An optical encoder's glass disc needs a carrier on the end of a motor shaft that runs at up to 5000 rpm. The datum is the rear face of the bearing's inner ring, 10.2 mm in diameter, on which the carrier may stand. The shaft is 4.99 mm, ends at 10.7, and has a flat at 6.2 that lies 2 mm from the axis, for an M2 x 3 set screw. The disc is 26 mm across and 1 mm thick with an 8.1 mm bore; its front face must lie at 10.3, and its track has to be centred optically before it is fixed. A fixed ring of 12 mm bore surrounds the first 3.2 mm, and a circuit board lies at 12.7. Expect about 95 °C and 30,000 a year.

The disc's height and squareness come straight from this piece, so it is turned, and free-cutting C360 brass takes a reamed 5 mm bore and a clean M2 thread. It stands on the inner ring, which sets the disc at 10.3 without shims.

The body is 10 mm, 1 mm clear of the fixed ring. That leaves 2.5 mm of wall for the thread, and the 3 mm screw ends flush when it sits on the flat. At the top a flange 13 mm across and 1.2 mm thick gives the glue an 81 mm² ring under the glass. The spigot above it is 8 mm in the disc's 8.1 mm bore, so the disc can move 0.05 mm each way while its track is centred. The spigot ends at 11.6, 1.1 mm under the board.

The part in CadQuery (millimetres):

```python
"""Disc hub."""

import cadquery as cq

LEAD_IN = 0.3
REAR_BEARING, REAR_BEARING_Z = (6, 19, 6, 10.2), 59.3  # 626
LIP_Z = REAR_BEARING_Z + REAR_BEARING[2]
BOARD_Z = 78
RECEIVER_H = 0.9
DISC_GAP = 0.5
DISC_T = 1
DISC_Z = BOARD_Z - RECEIVER_H - DISC_GAP - DISC_T
HUB_Z = LIP_Z
HUB_BORE, HUB_D, HUB_FLANGE_D, HUB_FLANGE_T, HUB_SPIGOT_D = 5, 10, 13, 1.2, 8
SET_SCREW_Z = 71.5


def hub_profile():
    """(diameter, z) from the end that stands on the bearing's inner ring, to the disc's spigot."""
    seat = DISC_Z - HUB_Z
    return [(HUB_D - 2 * LEAD_IN, 0), (HUB_D, LEAD_IN), (HUB_D, seat - HUB_FLANGE_T),
            (HUB_FLANGE_D, seat - HUB_FLANGE_T), (HUB_FLANGE_D, seat), (HUB_SPIGOT_D, seat),
            (HUB_SPIGOT_D, seat + DISC_T), (HUB_SPIGOT_D - 2 * LEAD_IN, seat + DISC_T + LEAD_IN)]


outside = [(d / 2, z) for d, z in hub_profile()]
hub = (
    cq.Workplane("XZ")
    .polyline([(HUB_BORE / 2, LEAD_IN), (HUB_BORE / 2 + LEAD_IN, 0), *outside, (HUB_BORE / 2, outside[-1][1])])
    .close()
    .revolve(360, (0, 0, 0), (0, 1, 0))
)
set_screw = cq.Workplane("XZ", origin=(0, 0, SET_SCREW_Z - HUB_Z)).circle(1).extrude(-HUB_D)  # M2

result = hub.cut(set_screw)
```
